- Holds a sandwich together at one edge: a 3 mm plate, a syringe's 2 mm thumb disc and another 3 mm plate. A second clip does the same on the opposite edge.
- Both plates have a tab 17 mm wide there, which projects 6.2 mm. At one of the two edges, one plate's slot for the plunger's neck, 10.2 mm wide, runs out through the middle of its tab and leaves a prong 3.4 mm wide on each side; the clip closes that slot. Seats for a rubber band begin 3 mm out from the plates' edge.
- Datum: the middle of the thumb disc. The tabs lie at 1 to 4 mm on each side of it.
- Either plate may be 0.2 mm thicker than its nominal size.
- Load: a child pulls the plunger with up to 30 N, which tries to part the plates. Two clips share it.
- Pushed on by hand, comes off again.
- 80,000 a year.

A closed ring round both tabs holds the plates together without relying on a band's pull. The band only stops the ring from sliding off.

I cut it by laser from 3 mm MDF, so it fills the 3 mm between the plates' edge and the band's seat. The window is 17.2 mm wide. Its height is 8.4 mm: 3 + 2 + 3 mm, plus 0.2 mm for each plate at its thickest.

Outside it measures 25 × 15 mm with 3 mm corners, which leaves 3.9 mm at the ends and 3.3 mm along the sides. The sides carry the pull. With 15 N spread over 17.2 mm between stiff ends, the stress is 15 × 17.2 / 12 / 5.4 = 4 MPa, far below what thin MDF bears. The two prongs of the slotted tab press near the ends of their side, which bends it less.

The part in build123d (millimetres):

```python
"""Clip."""

from build123d import *

T = 3  # thin MDF
STRAY = 0.2  # a sheet of MDF may be so much thicker or thinner
PLAY = 0.2  # a slot is so much larger than its tab
THUMB_T = 2
THUMB_STACK = 2 * T + THUMB_T  # a thumb disc between two plates
THUMB_WINDOW = THUMB_STACK + 2 * STRAY  # room for them, of the thickest sheet
CLIP_TAB = 17
CLIP_SIZE = (25, 15)

with BuildPart() as part:
    with BuildSketch():
        RectangleRounded(*CLIP_SIZE, 3)
        Rectangle(CLIP_TAB + PLAY, THUMB_WINDOW, mode=Mode.SUBTRACT)
    extrude(amount=T / 2, both=True)

result = part.part
```
